- Job: closes the battery bay under a floor-cleaning robot and guides air along the floor into the suction slot behind it.
- Datum: x from the centre line, y rearward from the robot's middle, z up from the floor. The belly is at z 9.
- Recess in the chassis: seat at z 12.5, x ±70.8, front edge y -83.3. Lobes 8.6 wide run forward to y -90.8 round two screw bosses at (±58, -86.5), pilot holes 2.3.
- Nozzle plate behind: starts at y -40.85, z 9 to 10.8, open above, screwed on afterwards.
- Slot: front edge y -33, half width 45. Soft lip wings stand at x ±56, y -39.
- Battery: 200 g, 135 x 37 x 19, rounded long edges, underside z 12.1, y -80 to -43; changed from below.
- Cushion above the battery: soft foam, 100 x 24 x 2, glued to the bay's roof at z 32.5; the pack squeezes it to 1.4.
- Keep clear: brush dishes centred (±97.5, -88.5), 63 across at z 9, 48 at z 12.5.
- Must slide forward over 5 mm sills.
- 150,000 a year.

The panel has to carry a 2 N pack and the push of the cushion above it, about 7 N at 3 kPa, and squeeze the air down to the floor. I mould it in ABS with a 2.5 mm face.

Ahead of the slot the face bulges down in two slopes, from z 9 to 7.2 and then to 4.5. The air gap halves before the slot, and the last slope of 9° slides over a sill. The hollow behind the bulge follows it, so the wall stays about 2.5 mm, except on the slanted flanks, where it grows from 2.2 to 3.4 mm toward the rear. Its rear wall ends 0.2 mm ahead of the slot, and at 46 mm half width it passes between the lip's wings.

Six ribs, 1.4 mm thick, rise to z 12.1 to hold the pack off the face. Four of them stand ahead of the hollow and end at y -60.5, only 1 mm behind the pack's middle. On these alone its rear half would hang over the hollow and could rock down 0.6 mm on to the face. So the other two, at x ±60, run beside the hollow from y -82 to -44 and carry both halves. Two screws in the front lobes hold one edge. At the rear two tabs lie over the nozzle plate, so that plate's screws hold the other edge and the panel needs none there. The front corners are scooped out to continue the brush dishes.

CAD program (CadQuery, mm):

```python
"""Suction panel."""

import cadquery as cq

SIDES = (1, -1)  # the robot's left, then its right
SKIN = 2.5  # of the top, the lid, the bumper and the suction panel
THIN = 1.8  # wall of the smaller mouldings
DRAFT = 1
BELLY = 9  # ground clearance
SHELF = 16  # underside of the step that the bumper strip slides on
RIM = 32.5  # seam of chassis and upper housing
BIG = dict(pilot=2.3, clear=3.3, boss=6, head=6.3)
PANEL_X = 70.5
PANEL_Y = (-83, -41, -37, -12.5)  # front, seam, start of the taper, rear
PANEL_SEAT = 12.5
PANEL_SCREW = (58, -86.5)
RAMP = [(-59.5, 57.5, 9), (-53, 57.5, 7.2), (-36, 48, 4.5)]  # y, half width, height
SLOT = (45, -33, -23)  # half width, front, rear
BATTERY_Z = 12.1  # it lies on the suction panel's ribs, under a cushion
BRUSH_AT = (97.5, -88.5)
DISH = (63, 33)


def pair(x, y):
    """A point and its mirror image across the middle."""
    return [(s * x, y) for s in SIDES]


def oblong(x0, x1, y0, y1, z0, z1):
    """A block between limits."""
    return cq.Workplane(origin=(x0, y0, z0)).box(x1 - x0, y1 - y0, z1 - z0, centered=False)


def dish(x, y):
    """The shallow dish round a brush."""
    slope = (DISH[0] - DISH[1]) / (SHELF - BELLY)
    return cq.Workplane(
        obj=cq.Solid.makeCone(
            (DISH[0] + slope) / 2, DISH[1] / 2, SHELF - BELLY + 1, cq.Vector(x, y, BELLY - 1), cq.Vector(0, 0, 1)
        )
    )


def ramp(w):
    """The bulge ahead of the slot (w = 0), or the hollow behind it."""
    (y0, x0, z0), (y1, x1, z1), (y2, x2, z2) = RAMP
    rear = SLOT[1] - 0.2 - w
    side = [
        (y0 + w / 4, PANEL_SEAT),
        (y0 + w / 4, z0 + w),
        (y1, z1 + w),
        (y2, z2 + w),
        (rear, z2 + w),
        (rear, PANEL_SEAT),
    ]
    half = [(x0 - w, y0 - 1), (x1 - w, y1), (x2 - 1.7 - w, rear - 0.01)]
    outline = half + [(-x, y) for x, y in reversed(half)]
    plan = cq.Workplane(origin=(0, 0, PANEL_SEAT)).polyline(outline).close().extrude(-PANEL_SEAT, taper=2)
    return cq.Workplane("YZ").polyline(side).close().extrude(70, both=True).intersect(plan)


def make_suction_panel():
    front, seam = PANEL_Y[:2]
    rear = seam - 0.15
    depth = PANEL_SEAT - BELLY

    plate = cq.Sketch().rect(2 * PANEL_X, rear - front).vertices("<Y").fillet(1)
    panel = (
        cq.Workplane(origin=(0, (front + rear) / 2, PANEL_SEAT))
        .placeSketch(plate)
        .extrude(-depth, taper=DRAFT)
    )

    # screw ears, reaching back into the plate
    x, y = PANEL_SCREW
    ear = (
        cq.Workplane(origin=(x, y + 5, PANEL_SEAT))
        .placeSketch(cq.Sketch().rect(8, 18).vertices().fillet(3.9))
        .extrude(-depth, taper=DRAFT)
    )
    panel = panel.union(ear).union(ear.mirror("YZ")).union(ramp(0))

    hollow = oblong(1.6 - PANEL_X, PANEL_X - 1.6, front + 1.6, seam - 1.8, BELLY + SKIN, RIM).edges("|Z").fillet(1)
    panel = panel.cut(hollow).cut(ramp(SKIN))

    for x in (-45, -15, 15, 45):
        panel = panel.union(oblong(x - 0.7, x + 0.7, front + 1, RAMP[0][0] - 1, BELLY + 1, BATTERY_Z))
    rib = oblong(59.3, 60.7, front + 1, seam - 3, BELLY + 1, BATTERY_Z)  # ribs beside the hollow, which carry the battery's rear half too
    tab = oblong(60.5, 67.5, seam - 1, seam + 3, BELLY + THIN + 0.1, PANEL_SEAT)  # tabs above the nozzle plate
    for part in (rib, tab):
        panel = panel.union(part).union(part.mirror("YZ"))

    screws = cq.Workplane().pushPoints(pair(*PANEL_SCREW))
    panel = panel.cut(screws.circle((BIG["head"] - 0.3) / 2).extrude(BELLY + 2))
    screws = cq.Workplane().pushPoints(pair(*PANEL_SCREW))
    panel = panel.cut(screws.circle(BIG["clear"] / 2).extrude(RIM))
    for x, y in pair(*BRUSH_AT):
        panel = panel.cut(dish(x, y))
    return panel


result = make_suction_panel()
```
